On the front of a care robot's sliding bumper, a sensor bar has to be carried over a gap that the front caster swings through. Take the middle of the seat's rear edge as datum. The seat is 104 mm wide and 28 mm deep, with M3 inserts 47 mm either side of the middle, 5 and 15 mm forward. With the bumper pushed in, the caster swivels about a point 20 mm behind the datum and sweeps a radius of 33 mm at this height. The bar is 22 mm wide and 26 mm high, stands on top 8 mm left of the middle as seen from the front, and has two M3 threads in its underside, 12 mm apart and 19.5 mm forward. A bump presses on the bar with up to 25 N, rearward. Five are made each year.

This is a flat bridge with holes, so I cut it by laser from 3.04 mm 5052 sheet and tumble the edges, since hands and shins can reach it. The outline fills the seat, 104 x 28 mm, with 2 mm corners.

The caster decides the rest. An arc of 35 mm radius about its swivel point leaves 2 mm of room. It bites 15 mm into the rear edge and leaves a strip 13 mm wide in front of it. The bar's screws go through that strip from below, and the nearer hole keeps about 3 mm to the arc.

A 25 N push at the top of the bar twists the strip with 25 x 26 = 650 N mm. Half goes to each side, which makes a shear stress of about 10 MPa, low for this alloy. All six holes are 3.4 mm, for M3 screws.

The part in CadQuery (millimetres):

```python
"""Nose plate. x and y run from the robot's middle, with -y forward and -x to the left as seen from the front; the middle of the seat's rear edge is at (0, -185). z = 0 is the plate's underside."""

import cadquery as cq

SIDES = (1, -1)
CLEAR = {3: 3.4, 4: 4.5, 5: 5.5}
CASTER_Y = 140
BUMPER_TRAVEL = 25
BEAM_Y = -74
BEAM_T = 8
ROD_L = 120
ROD_PLAY = 1
ROD_SEAT = BEAM_Y + BEAM_T + ROD_PLAY - ROD_L
SWING_AT = (0, -CASTER_Y - BUMPER_TRAVEL)
SWING_TOP_R = 35
NOSE_PLATE_W = 104
NOSE_PLATE_L = 28
NOSE_PLATE_T = 3.04
NOSE_PLATE_HOLES = [(s * 47, y) for s in SIDES for y in (-190, -200)]
BAR_X = -8
BAR_Y = -191
BAR_SCREWS = [(s * 6, -13.5) for s in SIDES]


def on_board(at, spots):
    return [(at[0] + x, at[1] + y) for x, y in spots]


BAR_HOLES = on_board((BAR_X, BAR_Y), BAR_SCREWS)


def make_nose_plate():
    holes = (
        cq.Workplane("XY")
        .pushPoints(NOSE_PLATE_HOLES + BAR_HOLES)
        .circle(CLEAR[3] / 2)
        .extrude(NOSE_PLATE_T)
    )
    swing = cq.Workplane("XY").center(*SWING_AT).circle(SWING_TOP_R).extrude(NOSE_PLATE_T)
    return (
        cq.Workplane("XY", origin=(0, ROD_SEAT - NOSE_PLATE_L / 2, 0))
        .box(NOSE_PLATE_W, NOSE_PLATE_L, NOSE_PLATE_T, centered=(True, True, False))
        .edges("|Z")
        .fillet(2)
        .cut(holes)
        .cut(swing)
    )


result = make_nose_plate()
```
